A plastic lid closes the drive of a robot's wrist and must keep out dust and splashes to IP54. The housing's rim is a tube, 63 mm outside with a 2.2 mm wall, cut off at 14° to square. The lid has a rebate, parallel to the tube's axis and 63.6 mm in bore, whose ceiling runs parallel to the rim and lies 2.1 mm above it when the lid is down. The ceiling reaches inward to 59.4 mm, measured square to the tube. Three M3 screws in thin plastic pull the lid down, so what seals this gap may push back only lightly. Dealers open the lid for service, between 0 and 50 °C. The need is 9,000 a year.

A light push over an uneven plastic lid asks for soft closed-cell foam rather than solid rubber. Die-cut from 3 mm sheet, it is squeezed to 2.1 mm, or by 30%.

A tube cut at a slant has an elliptical rim, so the gasket is an ellipse too: 64.7 x 62.8 mm outside. The long axis is the short one divided by cos 14°. Cut to that shape it lies flat without stretching or buckling.

The band is 2.9 mm wide, about as much as it is high, because a narrower one would tip over more easily. On the flanks about 1.7 mm of it is pinched between lid and rim; the rest hangs free inside.

The rebate's wall leans 14° from square to the gasket's plane, so the ellipse sits 0.4 mm off centre along its long axis to follow it.

CAD program (OpenSCAD, mm):

```openscad
// Size 0 lid gasket.

$fn = 192;

LID_PLAY = 0.3;
GASKET_W = 2.9;
GASKET_T = 3;
GASKET_SHIFT = 0.4;

size_r = 31.5;
mouth_angle = 14;

eps = 0.01;

module ellipse(rx, ry) {
    scale([1, ry / rx]) circle(rx);
}

module lid_gasket() {
    stretch = 1 / cos(mouth_angle);
    r = size_r + LID_PLAY - GASKET_SHIFT;

    translate([GASKET_SHIFT, 0, 0])
        difference() {
            linear_extrude(GASKET_T)
                ellipse(r * stretch, r);
            translate([0, 0, -eps])
                linear_extrude(GASKET_T + 2 * eps)
                    ellipse(r * stretch - GASKET_W, r - GASKET_W);
        }
}

lid_gasket();
```
